The pilot's camera on a racing quadcopter hangs between two round standoffs, 5 mm in diameter and 25 mm tall, at y = ±13.5 mm from a datum midway between their feet, with a plate above them. Its tilt axis lies 6 mm forward and 13 mm up; the body is 14 mm wide and high and 11 mm long, centred on that axis, with a 9 mm lens whose tip lies 13 mm ahead of it and M2 threads 3.5 mm deep in both sides, and the pilot sets it between 30 and 55 degrees upward, where it must stop. The mount slides on from above, must stay out of propeller discs of 65 mm radius centred 51 mm forward and 69 mm to each side, is limited to rigid printed plastic that bears 60 °C, and is needed 300 times a year.

Rigid plastic cannot stretch over the standoffs, and a plain bore would be loose or split. The sleeves are therefore bored 5.35 mm, with three small ribs near each end that close to 4.92 mm and crush as the mount slides on. The material is PETG, filament-printed.

Two cheeks, 2.5 mm thick and 14.2 mm apart, take the camera. An M2 × 5 screw through each reaches 2.5 mm into the thread and clamps the camera by friction, so the tilt is set with one key. With a gap no wider than the camera, a print that comes out slightly narrow would jam it, so the cheeks and the brow's opening leave it 0.2 mm of play; the screws then draw the cheeks in by 0.1 mm each.

Above the camera runs a ridge with two slopes, at 30 and 55 degrees, each 7 mm from the tilt axis. The camera's flat roof lands on one or the other, which gives both stops without an extra part.

A 2 mm brow joins the cheeks under the plate and is open in front for the lens. Its outer corner lies 3 mm outside the propeller disc at rest. The lens stands a few millimetres ahead of the cheeks, which leaves it exposed.

CAD program (CadQuery, mm):

```python
"""Camera mount. x is forward, z up; the datum midway between the standoffs' feet lies at x = 27, z = 13."""

import cadquery as cq
from math import cos, radians, sin, tan

POST_X, POST_Y = 27, 13.5
POST_D = 5
POST_H = 25
BOTTOM_T = 2
ARM_T = 5
MIDDLE_T = 3
MAT_T = 3
Z_BOTTOM = MAT_T
Z_ARM = Z_BOTTOM + BOTTOM_T
Z_MIDDLE = Z_ARM + ARM_T
Z_DECK = Z_MIDDLE + MIDDLE_T
Z_TOP = Z_DECK + POST_H
BORE_PLAY, CRUSH, RIBS, RIB_ARC, RIB_RAMP, RIB_L = 0.35, 0.04, 3, 20, 0.8, 1.5
CAMERA_X = 33
CAMERA_Z = Z_DECK + 13
TILT_RANGE = (30, 55)
CAMERA_W = 14
CAMERA_GAP = CAMERA_W + 0.2  # between the cheeks and in the brow: a print that comes out narrow still takes the camera
M2_CLEAR = 2.2
SLEEVE_D, SLEEVE_BORE, SLEEVE_RIBS_AT, CHEEK_T, BROW_T = 8, POST_D + BORE_PLAY, 3, 2.5, 2
CHEEK = [(25, Z_DECK), (29.5, Z_DECK), (36.5, CAMERA_Z - 2), (41, Z_TOP - BROW_T), (41, Z_TOP), (25, Z_TOP)]  # x, z
BROW_HALF = [(32, CAMERA_GAP / 2), (41, CAMERA_GAP / 2), (41, 10.5), (38, 14), (28, 17), (24, 11)]


def polar(r, angle):
    return r * cos(radians(angle)), r * sin(radians(angle))


def both_sides(half):
    """A left half, from front to rear, and its mirror image."""
    return [*half, *[(x, -y) for x, y in reversed(half) if y]]


def crush_ribs(d):
    """Ribs with a ramp at each end, for a bore about z that grips a diameter d."""
    wall, crest = (d + BORE_PLAY) / 2, d / 2 - CRUSH
    half = [(wall + CRUSH, RIB_L / 2 + RIB_RAMP), (crest, RIB_L / 2)]
    rib = (
        cq.Workplane("XZ")
        .polyline(both_sides(half))
        .close()
        .revolve(RIB_ARC, (0, 0), (0, 1))
        .rotate((0, 0, 0), (0, 0, 1), -RIB_ARC / 2)
        .val()
    )
    return cq.Workplane("XY").polarArray(0, 0, 360, RIBS).eachpoint(lambda loc: rib.moved(loc))


cheek = cq.Workplane("XZ").workplane(offset=CAMERA_GAP / 2).polyline(CHEEK).close().extrude(CHEEK_T)
post = cq.Workplane("XY", origin=(POST_X, -POST_Y, Z_DECK))
sleeve = post.circle(SLEEVE_D / 2).extrude(POST_H)
web = cq.Workplane("XY", origin=(POST_X, -POST_Y, Z_DECK)).box(
    POST_D - 1, POST_Y - CAMERA_GAP / 2, POST_H, centered=(True, False, False)
)  # web from sleeve to cheek
mount = cheek.union(sleeve).union(web).mirror("XZ", union=True)

brow = cq.Workplane("XY").workplane(offset=Z_TOP - BROW_T).polyline(both_sides(BROW_HALF)).close().extrude(BROW_T)

# a ridge over the camera: each of its slopes stops the tilt one way
low, high = TILT_RANGE
dx, dz = polar(CAMERA_W / 2 / cos(radians(high - low) / 2), 90 + (low + high) / 2)
x, z, rear = CAMERA_X + dx, CAMERA_Z + dz, CHEEK[0][0]
ridge = (
    cq.Workplane("XZ")
    .polyline([
        (x, z),
        (x + (Z_TOP - BROW_T - z) / tan(radians(high)), Z_TOP - BROW_T),
        (rear, Z_TOP - BROW_T),
        (rear, z - (x - rear) * tan(radians(low))),
    ])
    .close()
    .extrude(CAMERA_GAP / 2, both=True)
)
mount = mount.union(brow).union(ridge)

bores = (
    cq.Workplane("XY")
    .pushPoints([(POST_X, POST_Y), (POST_X, -POST_Y)])
    .circle(SLEEVE_BORE / 2)
    .extrude(2 * Z_TOP)
)
mount = mount.cut(bores)

ribs = crush_ribs(POST_D)
for y in (POST_Y, -POST_Y):
    for z in (Z_DECK + SLEEVE_RIBS_AT, Z_TOP - SLEEVE_RIBS_AT):
        mount = mount.union(ribs.translate((POST_X, y, z)))

screw = cq.Workplane("XZ").moveTo(CAMERA_X, CAMERA_Z).circle(M2_CLEAR / 2).extrude(POST_Y, both=True)
result = mount.cut(screw)
```
